Three blades of a C14 plug must be held in place while soft plastic is moulded behind them. The datum is the centre of the shroud's floor, with x to the right and y up.

- Blades of 2 x 4 mm, long side upright, stand at (-7, -2), (7, -2) and (0, 2) mm.
- Each has a 5 mm round flange that bears from behind, 3.5 mm from the floor, and pulls forward with up to 60 N.
- Crimps follow to 9.6 mm behind the floor. Their cores then draw together into a sheath at 25 mm.
- Line and neutral must stay apart from earth, and clear of the wide faces where fingers grip.
- The soft body round it is 28.6 x 20.6 mm outside and has to keep hold of it.
- The melt must not push the blades askew.
- 100,000 a year.

PBT-GF30 V0 keeps the blades in position where a soft body would let them lean. Glass-filled plastic cracks under a full press fit, so each slot clears its blade by 0.05 mm a side. Four ribs of 0.2 mm radius grip it, with 0.04 mm of interference.

The plate is 3.5 mm thick, to meet the flanges. Its front 1.5 mm is stepped in by 1.5 mm all round, and the soft body closes over that step to hold it.

Behind the plate, two troughs with 1.4 mm walls take the line and neutral crimps. Their upper and lower walls run to 18 mm behind the floor and keep the cores off the grip faces. The partitions toward earth stop at 11 mm, where the crimps have ended and the cores must cross inward. All of it draws along the blades' direction, so a two-plate mould is enough.

The model, in CadQuery:

```python
"""Blade carrier.

The origin is in the middle of the shroud's mouth, 17 mm in front of its floor; z runs back into the body.
"""

from math import radians, tan
import cadquery as cq

DRAFT = 0.6  # degrees
PRESS = 0.04  # interference a side, of the blades on the crush ribs
INLET_DEPTH = 17
BLADE = (2, 4)
BLADE_CORNER = 0.4
BLADE_PITCH = 14
EARTH_OFFSET = 4
CARRIER, CARRIER_CORNER, CARRIER_T, CARRIER_LIP = (23, 16.6), 6.5, 3.5, 1.5
TROUGH, TROUGH_WALL, TROUGH_END, PARTITION_END = (18.6, 10), 1.4, 35, 28
SLOT_PLAY, CRUSH_R = 0.05, 0.2
CARRIER_BACK = INLET_DEPTH + CARRIER_T
BLADES = [(side * BLADE_PITCH / 2, -EARTH_OFFSET / 2) for side in (1, -1)]
EARTH_BLADE = (0, EARTH_OFFSET / 2)


def slope(length, angle=DRAFT):
    return length * tan(radians(angle))


def rounded(inset):
    """Outline of the carrier."""
    return (
        cq.Sketch()
        .rect(CARRIER[0] - 2 * inset, CARRIER[1] - 2 * inset)
        .vertices()
        .fillet(CARRIER_CORNER - inset)
    )


def blade_section(inset):
    return (
        cq.Sketch()
        .rect(BLADE[0] - 2 * inset, BLADE[1] - 2 * inset)
        .vertices()
        .fillet(BLADE_CORNER - inset)
        .reset()
    )


def carrier_outside():
    """Stepped plate, and a trough round line and neutral that parts the crimps and keeps the cores off the grip's faces."""
    (width, height), wall = TROUGH, TROUGH_WALL
    x, y = width / 2, height / 2
    inner = (BLADE_PITCH / 2 - wall) / 2
    outer = (BLADE_PITCH / 2 + wall) / 2
    half = [
        (x, -y),
        (x, wall - y),
        (outer, wall - y),
        (outer, y - wall),
        (x, y - wall),
        (x, y),
        (inner, y),
        (inner, wall - y),
    ]
    trough = (
        cq.Workplane("XY", origin=(0, -EARTH_OFFSET / 2, CARRIER_BACK))
        .polyline(half + [(-px, py) for px, py in reversed(half)])
        .close()
        .extrude(TROUGH_END - CARRIER_BACK, taper=DRAFT)
    )
    crossing = (  # the cores cross the partitions here
        cq.Workplane("XY", origin=(0, -EARTH_OFFSET / 2, PARTITION_END))
        .rect(width, height - 2 * wall + 2 * slope(PARTITION_END - CARRIER_BACK))
        .extrude(TROUGH_END - PARTITION_END, taper=-DRAFT)
    )
    lip = (
        cq.Workplane("XY", origin=(0, 0, INLET_DEPTH))
        .placeSketch(rounded(CARRIER_LIP))
        .extrude(CARRIER_LIP)
    )
    flange = (
        cq.Workplane("XY", origin=(0, 0, INLET_DEPTH + CARRIER_LIP))
        .placeSketch(rounded(0))
        .extrude(CARRIER_T - CARRIER_LIP)
    )
    return trough.cut(crossing).union(flange).union(lip)


def make_blade_carrier():
    # clears its blade, and grips it by a crush rib on each side; the flange covers the gap
    rib_x, rib_y = (size / 2 - PRESS + CRUSH_R for size in BLADE)
    slot = (
        blade_section(-SLOT_PLAY)
        .push([(rib_x, 0), (-rib_x, 0), (0, rib_y), (0, -rib_y)])
        .circle(CRUSH_R, mode="s")
        .reset()
    )
    slots = (
        cq.Workplane("XY", origin=(0, 0, INLET_DEPTH))
        .pushPoints([*BLADES, EARTH_BLADE])
        .placeSketch(slot)
        .extrude(CARRIER_T)
    )
    return carrier_outside().cut(slots)


result = make_blade_carrier()
```
